In a telegraph relay, a pivoted lever hangs between two brass cheeks. Each cheek is clamped to the end of a cross bar by one of these screws, which the operator undoes by hand to lift the lever out.

Distances run from the cheek's outer face:
- The cheek is 2.5 mm thick, with a 3.1 mm clearance hole.
- The bar's end starts 1.9 mm in and is tapped M3, 8 mm deep.
- A level tenon across the bar's end sets the cheek's height and keeps it from turning. Along the tenon, only the screw in its clearance hole places the cheek, and its clamping holds it there.
- An oil hole 3 mm wide lies 10.5 mm above the screw's axis and must stay open.
- A coil flange stands 11.2 mm to one side of the axis.
- Tightening is by fingers, about 0.1 N m.
- Indoor use; 400 a year.

Fingers must grip this screw, so its head is 10.5 mm across with a straight knurl. That leaves 3.7 mm to the edge of the oil hole and 6 mm to the coil flange.

The head is 8 mm tall and carries its rim at the outer end, away from the cheek, where fingertips can get round it. A 6.4 mm collar bears on the cheek. Between the two, a round cove narrows the neck to 3.4 mm, still thicker than the thread.

The M3 shank is 8 mm long and enters the bar by 6.1 mm, two diameters. A 0.9 mm relief under the collar gives the threading tool room to run out. At 0.1 N m the clamp force is about 170 N, or 39 MPa in the 2.35 mm relief, which is easy for brass. The screw is turned, knurled and threaded from free-cutting bar.

CAD program (FreeCAD, mm):

```python
"""Thumb screw."""

from math import pi

import FreeCAD as App
import Part
from FreeCAD import Vector

M3 = (3, 0.5)
RELIEF = {0.4: 0.9, 0.45: 0.9, 0.5: 0.9, 0.7: 1.1, 0.8: 1.3}  # width of a thread's relief, by pitch
KNURL_PITCH, KNURL_DEPTH = 0.8, 0.15
THUMB_D, THUMB_H, THUMB_L, THUMB_COLLAR, THUMB_COVE, THUMB_COVE_Z = 10.5, 8, 8, 6.4, 3, 3.3


def shank(thread, length, z=0, way=-1):
    """Corners of a threaded shank from its tip to its shoulder at z, with chamfer and relief."""
    r, pitch = thread[0] / 2, thread[1]
    root, relief = r - 0.65 * pitch, RELIEF[pitch]
    corners = [(0, length), (root, length), (r, length - 0.65 * pitch), (r, relief), (root, relief), (root, 0)]
    return [Vector(u, 0, z + way * v) for u, v in corners]


def knurl(d, z0, z1, count):
    """The furrows of a straight knurl on a rim."""
    r = d / 2
    corners = [
        Vector(r + KNURL_DEPTH, 0, z0),
        Vector(r, KNURL_DEPTH, z0),
        Vector(r - KNURL_DEPTH, 0, z0),
        Vector(r, -KNURL_DEPTH, z0),
    ]
    furrow = Part.Face(Part.makePolygon(corners + corners[:1])).extrude(Vector(0, 0, z1 - z0))
    return [furrow.rotated(Vector(), Vector(0, 0, 1), (i + 0.5) * 360 / count) for i in range(count)]


r, collar, cove = THUMB_D / 2, THUMB_COLLAR / 2, THUMB_COVE_Z
count = 4 * round(pi * THUMB_D / KNURL_PITCH / 4)

cove_start = Vector(collar, 0, cove - THUMB_COVE / 2)
cove_end = Vector(collar, 0, cove + THUMB_COVE / 2)
lower = Part.makePolygon(shank(M3, THUMB_L) + [Vector(collar, 0, 0), cove_start])
arc = Part.Arc(cove_start, Vector(collar - THUMB_COVE / 2, 0, cove), cove_end).toShape()
upper = Part.makePolygon([
    cove_end,
    Vector(r - 0.7, 0, 5.4),
    Vector(r, 0, 6.1),
    Vector(r, 0, THUMB_H - 0.7),
    Vector(r - 0.7, 0, THUMB_H),
    Vector(0, 0, THUMB_H),
    Vector(0, 0, -THUMB_L),
])
profile = Part.Face(Part.Wire(lower.Edges + [arc] + upper.Edges))

# turned by half a knurl pitch, so that the seam of the rim falls in a furrow
screw = profile.revolve(Vector(), Vector(0, 0, 1), 360).rotated(Vector(), Vector(0, 0, 1), 180 / count)
screw = screw.cut(knurl(THUMB_D, 0, THUMB_H, count))

result = screw
Part.show(result)
```
